A survey drone's battery hatch needs a lid that keeps out dust and spray and comes off at every battery change. With the origin at the centre of the hull's seam and z up, the hatch is 168 mm square with 45 mm corners, in a dome that would crown at z 71 and falls to z 44 at radius 118 and z 30 at radius 138; the hull's flat sides stand 109 mm from the centre at z 1.2 and lean in by 6°. Round the hatch runs a foam strip 4 mm wide and 3 mm thick that presses with 6 kPa at a third's squeeze, M3 threaded inserts with heads 0.8 mm proud sit in the ±y sides at z 41, an antenna bracket on the +x side reaches z 28.3, and 100 lids are needed a year.

The lid only has to press a soft strip. About 610 x 4 mm of foam at 6 kPa pushes back with 15 N, so two side screws are enough and a battery change stays quick.

I form it in polycarbonate, 1.2 mm thick, as an offset of the hull. On top the gap is 2.1 mm, which squeezes the strip by 0.9 mm. At the sides it is 0.8 mm, so the inside rests on the insert heads. The hem is cut level at z 32, above the antenna bracket.

The shape repeats every quarter turn and the 3.4 mm holes face each other, so the lid fits either way round. The outer edge has a 4 mm radius.

The model, in CadQuery:

```python
"""Canopy. It laps the hull, and its origin is the centre of the hull's seam."""

import math
import cadquery as cq

ARM = 350  # centre to rotor axis
WALL = 1.2  # of the hull
DRAFT = 6
WAIST, WAIST_HALF = 109, 29  # centre to the flat side wall, and half of that flat
ARM_EDGE = [(120, 38), (1350, 5.5)]  # from the waist to the neck
PAD_R, PAD_TOP = 25, 27
DOME = 71
TOP = [(700, -4.5), (115, -34.5), (150, 9), (95, 25), (1650, 4.5)]  # from the crown to the neck
RAMP_FOOT_R, RAMP_SLOPE, RAMP_CREST_R = 8, 45, 7  # from the neck up to the pad
BELLY = 81
CANOPY_WALL = 1.2
NUT_HEAD = 0.8  # of a rivet nut
CANOPY_SIDE_GAP, CANOPY_TOP_GAP = NUT_HEAD, 2.1  # the second is the squeezed gasket
CANOPY_EDGE_R = 4
CANOPY_HEM, CANOPY_REACH = 32, 143
CANOPY_SCREW_Z = 41
CANOPY_SCREWS = (-90, 90)
M3_CLEAR = 3.4
LEAN = math.radians(DRAFT)


def way(degrees):
    return cq.Vector(math.cos(math.radians(degrees)), math.sin(math.radians(degrees)), 0)


def walk(start, heading, steps, out=0.0):
    """Tangent arcs and straights from start, moved to their left by out."""
    edges, here = [], start + way(heading + 90) * out
    for size, turn in steps:
        if turn:
            chord = 2 * (size - out * math.copysign(1, turn)) * way(abs(turn) / 2).y
            there = here + way(heading + turn / 2) * chord
            edges.append(cq.Edge.makeTangentArc(here, way(heading), there))
        else:
            there = here + way(heading) * size
            edges.append(cq.Edge.makeLine(here, there))
        here, heading = there, heading + turn
    return edges


def arm_side():
    """From the middle of the waist to the pad, which the neck's arc meets at a tangent."""
    steps = [(WAIST_HALF, 0), *ARM_EDGE]
    heading = sum(turn for _, turn in steps) - 45
    neck = walk(way(45) * WAIST, -45, steps)[-1].endPoint() - cq.Vector(ARM, 0, 0)
    radius = (neck.Length**2 - PAD_R**2) / (2 * (PAD_R - neck.dot(way(heading + 90))))
    centre = neck + way(heading + 90) * radius
    return [*steps, (radius, math.degrees(math.atan2(centre.y, centre.x)) - 90 - heading)]


def plan(out, z=0):
    """The outline of the walls where they meet the flange, grown by out."""
    waist, *side = walk(way(45) * WAIST, -45, arm_side(), out)
    middle, corner = waist.startPoint(), waist.endPoint()
    end = side[-1].endPoint()
    pad = cq.Edge.makeThreePointArc(end, cq.Vector(ARM + PAD_R + out, 0, 0), cq.Vector(end.x, -end.y, 0))
    arm = [cq.Edge.makeLine(middle * 2 - corner, corner), *side, pad, *(e.mirror("XZ") for e in side[::-1])]
    turned = [e.rotate(cq.Vector(0, 0, 0), cq.Vector(0, 0, 1), 45 - 90 * k) for k in range(4) for e in arm]
    return cq.Wire.assembleEdges(turned).translate(cq.Vector(0, 0, z))


def inset(z):
    """How far the draft has drawn the wall in at z."""
    return (z - WALL) * math.tan(LEAN)


def profile(out):
    """The section along an arm, over the top, grown by out."""
    crown = cq.Vector(0, DOME, 0)
    steps = [*TOP, (RAMP_FOOT_R, RAMP_SLOPE - sum(turn for _, turn in TOP))]
    rise = PAD_TOP - walk(crown, 0, steps)[-1].endPoint().y - RAMP_CREST_R * (1 - way(RAMP_SLOPE).x)
    return walk(crown, 0, [*steps, (rise / way(RAMP_SLOPE).y, 0), (RAMP_CREST_R, -RAMP_SLOPE), (4 * PAD_R, 0)], out)


def spun(out):
    edges = profile(out)
    first, last = edges[0].startPoint(), edges[-1].endPoint()
    base = cq.Wire.makePolygon([last, cq.Vector(last.x, -5, 0), cq.Vector(0, -5, 0), first])
    return (
        cq.Workplane("XY")
        .add(cq.Wire.assembleEdges([*edges, *base.Edges()]))
        .toPending()
        .revolve(360, (0, 0, 0), (0, 1, 0))
        .rotate((0, 0, 0), (1, 0, 0), 90)
        .rotate((0, 0, 0), (0, 0, 1), 45)
    )


def hull(out, top_out, edge_r):
    """Drafted walls, cut off by the revolved top, with a blend between them."""
    walls = cq.Solid.makeLoft([plan(out / math.cos(LEAN) - inset(h), h) for h in (-4, BELLY + 7)], True)
    return (
        cq.Workplane(obj=walls)
        .intersect(spun(top_out))
        .faces()
        .filter(lambda f: abs(abs(f.normalAt().z) - math.sin(LEAN)) < 1e-3)
        .edges()
        .filter(lambda e: e.BoundingBox().zmin > 0)  # the upper rim only
        .fillet(edge_r)
    )


def on_wall(heading, z):
    """The plane of the flat side wall that faces heading, z from the seam; its normal points outward."""
    normal = way(heading) * math.cos(LEAN) + cq.Vector(0, 0, math.sin(LEAN))
    return cq.Plane(way(heading) * (WAIST - inset(z)) + cq.Vector(0, 0, z), way(heading + 90), normal)


CANOPY_OUT = CANOPY_SIDE_GAP + CANOPY_WALL


def canopy_inside():
    return hull(CANOPY_SIDE_GAP, CANOPY_TOP_GAP, CANOPY_EDGE_R - CANOPY_WALL)


canopy = (
    hull(CANOPY_OUT, CANOPY_TOP_GAP + CANOPY_WALL, CANOPY_EDGE_R)
    .intersect(cq.Workplane("XY", origin=(0, 0, CANOPY_HEM)).circle(CANOPY_REACH).extrude(DOME))
    .cut(canopy_inside())
)
for heading in CANOPY_SCREWS:
    seat = cq.Workplane(on_wall(heading, CANOPY_SCREW_Z))
    canopy = canopy.cut(seat.workplane(offset=-2 * WALL).circle(M3_CLEAR / 2).extrude(4 * WALL))

result = canopy
```
